A blue LED at the tail of a small drone has to show from behind, through a window that stays in without glue. Take the tail wall's outer face as x 0, positive inward, and the top edge of that wall as z 0.

The wall is 0.9 mm thick at its edge and about 1 mm lower down. It has a notch 12.2 mm wide at the top, 12.12 mm at the bottom and 3.85 mm deep, open at the top. Behind it two posts stand with their faces at x 2.3, each from 6.4 to 7.4 mm off the centre line, and rise to z −1.6. An upper shell closes the notch at z 0. The LED's board has its face at x 4.9.

Nothing loads the window but fingers and light bumps. We need 300,000 a year.

The window drops into the open notch and the upper shell then shuts it in. It is 12 mm wide at its foot, 11.92 mm at its top and 3.75 mm high. This leaves 0.06 mm at each side at the foot, 0.14 mm at the top, and 0.1 mm above.

A flange behind the wall laps it by 1.2 mm on each side, so the window cannot be pulled out. The posts stand 0.05 mm behind the flange, so it cannot be pushed in.

I mould it in tinted polycarbonate, which takes knocks at the tail better than acrylic, in a polished cavity. The middle is hollowed from behind, so that window, sides and flange are all 1.0 to 1.2 mm thick and sink marks do not cloud the face. The face stands about 0.55 mm proud of the wall.

The part in CadQuery (millimetres):

```python
"""Tail lens. The brief's x 0 lies at x = -60.3 here, and its z 0 at z = 40.05."""

import cadquery as cq

DRAFT = 0.6
SLIP = 0.1
REST = 0.05
FRONT_Z = 43.0
ROOT_TOP = -3.0
TOP_SEAM = FRONT_Z + ROOT_TOP + REST
LENS_LOW = 36.2
TAIL_LENS_Y = 6.0
LENS_LAP = 1.3
TAIL_X = -60.3


def prism(x0, x1, y0, y1):
    """Extrudes a rectangle over the lens height. It narrows toward the top by the usual draft."""
    return (
        cq.Workplane("XY", origin=((x0 + x1) / 2, (y0 + y1) / 2, LENS_LOW))
        .rect(x1 - x0, y1 - y0)
        .extrude(TOP_SEAM - SLIP - LENS_LOW, taper=DRAFT)
    )


def make_tail_lens():
    x, y = TAIL_X, TAIL_LENS_Y
    window = prism(x - 0.6, x + 0.6, -y, y)
    arm = prism(x - 0.6, x + 2.25, y - 1.1, y)
    lap = prism(x + 1.1, x + 2.25, y - 1.1, y + LENS_LAP)
    side = arm.union(lap)
    return window.union(side).union(side.mirror("XZ"))


result = make_tail_lens()
```
